Two spinning mops clean the floor under a robot. Each needs a carrier for its pad that the owner can pull off and push on by hand. 400,000 a year.

Datum: the floor under the spin axis, mop down; heights in mm.
- Spindle: open below from height 9, with a hexagon socket 7 across flats and 11 deep. A 4 x 2 magnet is fixed above it, its face at 20.
- Pad: ring with a 35.6 hole and a felt back 125.6 across; the back's upper face is at 6. Hook tape, glued under the carrier, holds the felt. Water must reach the pad from above.
- Fixed water nozzles drip 34 to 37 from the axis.
- The mop lifts 10. Outside the spindle, nothing on the disc may stand above 9.
- Torque 0.18 N·m, 0.6 peak, at 200 rpm.
- Always wet, with mild cleaner. The hub must not touch the floor.

Pulling off by hand rules out screws, so a hexagon stem carries the torque and a magnet in its tip holds the disc up. The stem is 6.95 mm across flats at its foot and tapers by 0.6° a side, so it enters easily. At the socket's mouth, 0.6 N·m gives a shear stress of about 10 MPa, which PC-ABS carries.

The plate is 120 mm across and 2.4 mm thick. Its top is at 8.4 mm, under the 9 mm limit. A hub of 35 mm reaches down through the pad's hole and centres it, and its underside stays 2.6 mm off the floor. Six ribs inside the hub stiffen the foot of the stem.

Water falls through arc slots 6 mm wide. The inner ring, at 36 mm radius, spans 33 to 39 mm and so lies under all the nozzles; a second ring lies at 46 mm. The plate's underside stays plain from the hub to 33 mm and from 49 mm to the rim, and the hook tape goes on these two rings, clear of the slots.

The stem is hollow, to keep its walls from sinking. All features draw straight up or down, so a two-plate mould makes the disc.

The part in build123d (millimetres):

```python
"""Mop disc."""

import math
from build123d import *

DRAFT = 0.6
THIN = 1.8
LEAN = math.tan(math.radians(DRAFT))
MOP_HUB_D = 35
MOP_DISC_D = 120
PAD_Z = 6
ADD = Mode.ADD
CUT = Mode.SUBTRACT


def polar(radius, angle, about=(0, 0)):
    return (about[0] + radius * math.cos(math.radians(angle)), about[1] + radius * math.sin(math.radians(angle)))


def bearing_of(a, b):
    """The direction from a to b, in degrees."""
    return math.degrees(math.atan2(b[1] - a[1], b[0] - a[0]))


def disc(d, at=(0, 0)):
    return Face(Wire.make_circle(d / 2, Plane(origin=(*at, 0))))


def shape(*corners, r=0):
    """A closed outline. A corner is (x, y) or (x, y, radius); ("arc", x, y) between two corners bends that side through the point."""
    edges, ends, n = [], [], len(corners)
    for k, c in enumerate(corners):
        before, after = corners[k - 1], corners[(k + 1) % n]
        if c[0] == "arc":
            ends.append(None)
            continue
        p, radius = Vector(c[:2]), c[2] if len(c) > 2 else r
        if radius and "arc" not in (before[0], after[0]):
            u, v = (Vector(before[:2]) - p).normalized(), (Vector(after[:2]) - p).normalized()
            half = math.acos(u.dot(v)) / 2
            ends.append((p + u * (radius / math.tan(half)), p + (u + v).normalized() * (radius / math.sin(half) - radius), p + v * (radius / math.tan(half))))
        else:
            ends.append((p, None, p))
    for k, end in enumerate(ends):
        if end is None:
            continue
        if end[1] is not None:
            edges.append(Edge.make_three_point_arc(*end))
        after = ends[(k + 1) % n]
        if after is None:
            edges.append(Edge.make_three_point_arc(end[2], corners[(k + 1) % n][1:], ends[(k + 2) % n][0]))
        elif (after[0] - end[2]).length > 1e-6:
            edges.append(Edge.make_line(end[2], after[0]))
    face = Face(Wire(edges))
    return face if face.normal_at().Z > 0 else -face


def rect(x0, x1, y0, y1, r=0):
    return shape((x0, y0), (x1, y0), (x1, y1), (x0, y1), r=r)


def bar(a, b, width, r=0):
    """A strip from a to b."""
    return Pos(*a) * Rot(0, 0, bearing_of(a, b)) * rect(0, math.dist(a, b), -width / 2, width / 2, r)


def hexagon(flats):
    return shape(*[polar(flats / math.sqrt(3), 60 * k) for k in range(6)])


def prism(sketch, start, end, taper=DRAFT, on=Plane.XY):
    """The sketch, true at height start, run to height end and narrowing by the taper."""
    face = Pos(0, 0, start) * sketch
    solid = Solid.extrude(face, (0, 0, end - start))
    if taper:
        sides = [f for f in solid.faces() if abs(f.normal_at().Z) < 0.01]
        solid = solid.draft(sides, Plane(origin=(0, 0, start), z_dir=(0, 0, math.copysign(1, end - start))), taper)
    return on * solid


def pad(sketch, start, end, taper=DRAFT, on=Plane.XY, mode=ADD):
    """Extrudes a sketch, or a list of them, with draft."""
    add([prism(s, start, end, taper, on) for s in (sketch if isinstance(sketch, list) else [sketch])], mode=mode)


def pocket(sketch, start, end, taper=DRAFT, on=Plane.XY):
    pad(sketch, start, end, taper, on, CUT)


def holes(places, d, start, end, taper=0, on=Plane.XY):
    pocket([disc(d, at) for at in places], start, end, taper, on)


def lathe(*profile, at=(0, 0), r=0):
    """A solid of revolution about Z from corners (radius, z)."""
    return Pos(*at) * Solid.revolve(Plane.XZ * shape(*profile, r=r), 360, Axis.Z)


def arc_slot(about, radius, a0, a1, width):
    half, ends = width / 2, [polar(radius, a, about) for a in (a0, a1)]
    middle = (a0 + a1) / 2
    return shape(polar(radius + half, a0, about), ("arc", *polar(radius + half, middle, about)), polar(radius + half, a1, about), ("arc", *polar(half, a1 + 90, ends[1])),
                 polar(radius - half, a1, about), ("arc", *polar(radius - half, middle, about)), polar(radius - half, a0, about), ("arc", *polar(half, a0 - 90, ends[0])))


STEM_TOP = 20
STEM_FLATS = 7

hub, top = MOP_HUB_D / 2, PAD_Z + 2.4
with BuildPart() as mop:
    add(lathe((0, 2.6), (hub - 0.4, 2.6, 1), (hub, PAD_Z), (MOP_DISC_D / 2, PAD_Z), (MOP_DISC_D / 2, top), (hub - THIN, top), (hub - THIN - 0.3, 2.6 + THIN), (0, 2.6 + THIN)))
    pad(hexagon(STEM_FLATS - 0.05), 4, STEM_TOP - 0.8)
    pad(hexagon(STEM_FLATS - 0.05 - 2 * LEAN * (STEM_TOP - 4.8)), STEM_TOP - 0.8, STEM_TOP, 30)
    pad([bar(polar(3, a), polar(hub - 1.2, a), 1.2) for a in range(30, 360, 60)], 4, top - 0.2)
    holes([(0, 0)], 4.2, STEM_TOP, STEM_TOP - 2)
    holes([(0, 0)], 3.2, STEM_TOP - 2, 5, DRAFT)
    holes([(0, 0)], 3, 2.6, 2.9)
    pocket([arc_slot((0, 0), r, a + 8, a + 52, 6) for r in (36, 46) for a in range(0, 360, 60)], PAD_Z, top, 0)  # water reaches the pad here

result = mop.part
```
